- A clear backing for a soft touch pad on a gripper fingertip. A camera looks through it, and lamps shine into it from within its thickness.
- Datum: finger hinge line; Z to the tip, Y across, X away from the pad.
- Pad: silicone, 30.5 mm wide, bonded from Z = 21.5 up and round the tip; its back is at X = −4.5.
- Shell: seat at X = −1.5, in a rebate 31 mm wide, unsupported over the middle 27.3 mm. At the tip the outer radius is 10 mm about X = 5.5, Z = 55, through 90°. M2 threads at Y = ±10, Z = 17.5. A catch 6 × 1.2 mm stands on the bend, 28° from the Z axis toward the pad.
- Lamps, by distance across (positive toward −Y) and Z: red −12 at 39 and 50; blue +12 at 36 and 47; green −6.5 and +3 at 28. Each has a resistor 3.3 mm away: rootward, tipward and toward + across. Wire joints, three a side, at ±5.4, ±7 and ±8.6, Z = 24.3.
- Camera: sees the pad's skin from Z = 31 to 59.
- Load 9.3 N toward +X and 10 N along Y, at Z = 49; 20 a year.

Light, view and grip all pass through this piece, so it is clear acrylic, 3 mm thick to fill the space between seat and pad. If the whole 9.3 N fell mid-span on a strip 10 mm wide, bending would be 9.3 × 27.3/4 = 63 N mm, or 4 MPa. Half of it passing one 3.4 mm rib between the side slots gives 3 MPa. Both are low for acrylic.

All openings are through-cuts in a flat outline, which suits laser cutting. The sheet is then bent hot once round a form of the tip and annealed, because cut and bent acrylic holds stress that can craze.

Six slots of 7.6 × 2.4 mm each take a lamp with its resistor, so the light enters from inside the sheet. Two more clear the wire joints. The side slots stay beyond 10 mm from the middle, leaving the centre whole for the camera.

A slot on the bend fits over the catch. Two ears with 2.2 mm holes take the screws, so pad and window come off together.

The part in FreeCAD (millimetres):

```python
"""Window. With its gel it is a cartridge: hooked on the shell's nose, and changed by two screws."""

import math

import FreeCAD as App
import Part
from FreeCAD import Vector

BAR = 5
BAR_Y = 14
PLAY = 0.3  # shift of the lamp slots from their lamps, toward the camera's view
CLEAR = {1.6: 1.8, 2: 2.2, 2.5: 2.9, 3: 3.4, 4: 4.5, 6: 6.6, 8: 8.5}
TIP_W = 2 * BAR_Y + BAR
FACE_X = -4.5
NOSE_Z = 65
NOSE_R = 10
GEL_W = 30.5
GEL_Z = (21.5, 67.6)
WINDOW_T = 3
HOOK_ANGLE = 62
HOOK_L = 6
WINDOW_SCREW_Y, WINDOW_SCREW_Z, WINDOW_EAR = 10, 17.5, 5.6
LAMPS = [*[("red", -12, z, -90) for z in (39, 50)], *[("blue", 12, z, 90) for z in (36, 47)], *[("green", x, 28, 0) for x in (-6.5, 3)]]
BALLAST_AT, LAMP_SLOT_L, LAMP_SLOT_W = 3.3, 7.6, 2.4
LAMP_PAD_Z = 24.3
WIRE_WAY_Y = 7
WINDOW_X = FACE_X + WINDOW_T
WINDOW_BACK = App.Placement(Vector(WINDOW_X, 0, 0), App.Rotation(Vector(0, -1, 0), Vector(0, 0, 1), Vector(-1, 0, 0), "ZXY"))


def place(x, y, z=0, axis=Vector(0, 0, 1), turn=0):
    return App.Placement(Vector(x, y, z), App.Rotation(axis, turn))


HOOK = place(FACE_X + NOSE_R, 0, NOSE_Z - NOSE_R, Vector(0, 1, 0), HOOK_ANGLE - 90) * place(0, 0, NOSE_R - WINDOW_T)


def slot(length, width, depth, at):
    """Solid slot of this overall length along x, reaching depth to each side of its plane."""
    x, r = (length - width) / 2, width / 2
    a, b = Vector(-x, -r, -depth), Vector(x, -r, -depth)
    c, d = Vector(x, r, -depth), Vector(-x, r, -depth)
    wire = Part.Wire([
        Part.LineSegment(a, b).toShape(),
        Part.Arc(b, Vector(x + r, 0, -depth), c).toShape(),
        Part.LineSegment(c, d).toShape(),
        Part.Arc(d, Vector(-x - r, 0, -depth), a).toShape(),
    ])
    return Part.Face(wire).extrude(Vector(0, 0, 2 * depth)).transformed(at.toMatrix())


def window_section():
    """Along the shell's face and round its nose."""
    y = -TIP_W / 2
    x, z = FACE_X + NOSE_R, NOSE_Z - NOSE_R
    inner_r = NOSE_R - WINDOW_T
    k = math.sqrt(0.5)
    a, b, c = Vector(FACE_X, y, 0), Vector(FACE_X, y, z), Vector(x, y, NOSE_Z)
    d, e, f = Vector(x, y, NOSE_Z - WINDOW_T), Vector(WINDOW_X, y, z), Vector(WINDOW_X, y, 0)
    return Part.Face(Part.Wire([
        Part.LineSegment(a, b).toShape(),
        Part.Arc(b, Vector(x - NOSE_R * k, y, z + NOSE_R * k), c).toShape(),
        Part.LineSegment(c, d).toShape(),
        Part.Arc(d, Vector(x - inner_r * k, y, z + inner_r * k), e).toShape(),
        Part.LineSegment(e, f).toShape(),
        Part.LineSegment(f, a).toShape(),
    ]))


def window_blank(length):
    """The bent window seen square on its face, with two ears and with slots for the lamps and the wires' solder joints.

    Not the outline to cut: the flat sheet is longer, as it follows the bend, and has the catch's slot too.
    """
    lamps = [place(x, y, turn=turn) * place(BALLAST_AT / 2, PLAY) for _, x, y, turn in LAMPS]
    wires = [place(x, LAMP_PAD_Z) for x in (-WIRE_WAY_Y, WIRE_WAY_Y)]
    screws = (-WINDOW_SCREW_Y, WINDOW_SCREW_Y)

    blank = Part.makeBox(GEL_W, length - GEL_Z[0], 2 * NOSE_R, Vector(-GEL_W / 2, GEL_Z[0], -NOSE_R))
    # the ears' upper ends are inside the window
    ears = [slot(2 * WINDOW_EAR, WINDOW_EAR, NOSE_R, place(x, WINDOW_SCREW_Z + WINDOW_EAR / 2, turn=90)) for x in screws]
    blank = blank.multiFuse(ears).removeSplitter()
    corners = [
        e for e in blank.Edges
        if e.BoundBox.ZLength > NOSE_R
        and abs(e.CenterOfMass.y - GEL_Z[0]) < 0.01
        and abs(e.CenterOfMass.x) < GEL_W / 2 - 1
    ]
    blank = blank.makeFillet(1, corners)

    holes = [Part.makeCylinder(CLEAR[2] / 2, 2 * NOSE_R + 2, Vector(x, WINDOW_SCREW_Z, -NOSE_R - 1)) for x in screws]
    slots = [slot(LAMP_SLOT_L, LAMP_SLOT_W, NOSE_R + 1, at) for at in lamps + wires]
    return blank.cut(holes + slots)


window = window_section().extrude(Vector(0, TIP_W, 0))
window = window.common(window_blank(NOSE_Z + 1).transformed(WINDOW_BACK.toMatrix()))
window = window.cut(slot(HOOK_L + LAMP_SLOT_W, LAMP_SLOT_W, WINDOW_T + 1, HOOK * place(0, 0, turn=90)))

result = window.removeSplitter()
Part.show(result)
```
